Design the floor of a spraying quadcopter's body, 300 a year. Datum: its centre, nose +y, mm.

- Arms on the diagonals: M4 clamp screws at radius 100 and 153, 22.5 either side. At 150 N rotor lift an arm pulls up 1.42 kN at 153 and presses down 1.27 kN at 100.
- M4: legs (±133.6, ±49.5 and ±78.5); battery posts (±85, -41 and 131); spacers (±136.4, 0), (±64, ±136.4).
- M3: fuses (±84, -3 and 27); hose tees (±99, 0).
- Pressed-in M3 nuts and standoffs, 4.2 holes: (±20, ±47), (±22, 128).
- Grommets, 10: (-84, -131), (±112, -14), (42, 134).
- Plug sockets, 12: (±127, 34), (±117, 46).

The canopy's foot has sides at 142 and corner faces at 170. It stands 3 proud in a narrow rib at each side spacer and a 144 wide panel at each end. Keep out spray from below.

The arms set the material. Each pushes and pulls with over 1 kN at points only 53 mm apart, which bends the sheet locally. I estimate up to 350 MPa when one rotor pulls alone on a tied-down machine. 7075-T6 yields at about 500 MPa; 6061, at about 240, would stay bent. The first plate should be proof-loaded.

It is 2 mm thick and weighs about 0.43 kg. I cut no lightening windows, because the plate is also the body's shield against spray from below; every opening is filled by a fastener, grommet or socket.

The outline follows the canopy's foot, 290 mm over the ribs and panels, so that a seal can lie along the edge. Its corners are rounded.

All of it is flat, so a laser cuts outline and clearance holes in one go without a tool. The six 4.2 mm holes are drilled in a jig, since pressed-in nuts hold only in a true, round hole. Anodising protects it from the chemicals.

CAD program (CadQuery, mm):

```python
"""Lower plate."""

import math
import cadquery as cq

ARM_Z = 438
ARM_TURNS = (45, 135, 225, 315)
PLATE_T, DECK_GAP = 2, 48
FLOOR_Z = ARM_Z - DECK_GAP / 2
BELLY_Z = FLOOR_Z - PLATE_T
CLINCH_HOLE = 4.2  # for M3 self-clinching nuts and standoffs
SADDLE_R = (100, 153)
SADDLE_BOLT = 22.5
SPACER_FOOT_D = 14
SPACER_X = 64
CANOPY_RIB = (3, 11)
CANOPY_HALF = 142
CANOPY_CORNER = 170
CANOPY_PANEL = 72
CANOPY_STEP = 3
CANOPY_EDGE = 5
CANOPY_WALL = 1.6
GROMMETS = [(-84, -131), (-112, -14), (112, -14)]
GROMMET_D = 10
NOSE_GROMMET = (42, 134)
LEG_Y = 64
LEG_LEAN = 22
SKID_X = 291
FOAM_D = 35
SKID_Z = FOAM_D / 2
CLAMP_LOBE = (11, 14.5, 9)
CLAMP_DRIFT = 2
SIDE_TEE_X = 99
PACK_Y = 45
POST_AT = (85, 86)
TRAY_POSTS = [(s * POST_AT[0], PACK_Y + t * POST_AT[1]) for s in (-1, 1) for t in (-1, 1)]
BOARD_HOLES = [(x, y) for x in (-20, 20) for y in (-47, 47)]
MAIN_PLUG, MAIN_PLUG_D = {"Plus": (127, 34), "Minus": (117, 46)}, 12
HOLDER_AT = (84, 12)
HOLDER_STUD = 15
BRACKET_SCREW = (22, 128)
CLEAR = {3: 3.4, 4: 4.5, 5: 5.5}


def sin(a):
    return math.sin(math.radians(a))


def cos(a):
    return math.cos(math.radians(a))


def tan(a):
    return math.tan(math.radians(a))


def polar(r, a, across=0):
    return r * cos(a) - across * sin(a), r * sin(a) + across * cos(a)


def mirrored(points):
    """The right half of an outline, bottom to top, closed by its mirror image."""
    return points + [(-x, y) for x, y in reversed(points) if x]


def leg_x(z):
    return SKID_X - (z - SKID_Z) * tan(LEG_LEAN)


SPACER_R = CANOPY_HALF + CANOPY_STEP - CANOPY_WALL - SPACER_FOOT_D / 2
SPACERS = [polar(SPACER_R, a, y) for a, ys in ((0, [0]), (180, [0]), (90, [-SPACER_X, SPACER_X]), (270, [-SPACER_X, SPACER_X])) for y in ys]
SADDLE_BOLTS = [polar(r, a, s * SADDLE_BOLT) for a in ARM_TURNS for r in SADDLE_R for s in (-1, 1)]
CLAMP_SCREWS = [y + s * CLAMP_LOBE[1] for y in (-LEG_Y, LEG_Y) for s in (-1, 1)]
SOCKET_SCREWS = [(s * (leg_x(BELLY_Z) + CLAMP_DRIFT), y) for s in (1, -1) for y in CLAMP_SCREWS]
BRACKET_SCREWS = [(s * BRACKET_SCREW[0], BRACKET_SCREW[1]) for s in (-1, 1)]
HOLDER_SCREWS = [(s * HOLDER_AT[0], HOLDER_AT[1] + y) for s in (-1, 1) for y in (-HOLDER_STUD, HOLDER_STUD)]
LOWER_PLATE_HOLES = BOARD_HOLES + BRACKET_SCREWS


def canopy_plan():
    """The foot of the canopy: a rib on each side, the corner face for the arm, a raised panel at each end."""
    corner, proud = CANOPY_CORNER * math.sqrt(2) - CANOPY_HALF, CANOPY_HALF + CANOPY_STEP
    quarter = [(proud, CANOPY_RIB[0]), (CANOPY_HALF, CANOPY_RIB[1]), (CANOPY_HALF, corner), (corner, CANOPY_HALF), (CANOPY_PANEL + 8, CANOPY_HALF), (CANOPY_PANEL, proud)]
    return mirrored([(x, -y) for x, y in reversed(quarter)] + quarter)


plate = (
    cq.Workplane("XY")
    .polyline(canopy_plan())
    .close()
    .extrude(PLATE_T)
    .edges("|Z")
    .fillet(CANOPY_EDGE)
)

result = (
    plate.faces(">Z")
    .workplane(origin=(0, 0, 0))
    .pushPoints(SADDLE_BOLTS + SOCKET_SCREWS + TRAY_POSTS + SPACERS)
    .hole(CLEAR[4])
    .pushPoints([*HOLDER_SCREWS, *((s * SIDE_TEE_X, 0) for s in (-1, 1))])
    .hole(CLEAR[3])
    .pushPoints([*GROMMETS, NOSE_GROMMET])
    .hole(GROMMET_D)
    .pushPoints([(s * x, y) for x, y in MAIN_PLUG.values() for s in (-1, 1)])
    .hole(MAIN_PLUG_D)
    .pushPoints(LOWER_PLATE_HOLES)
    .hole(CLINCH_HOLE)
)
```
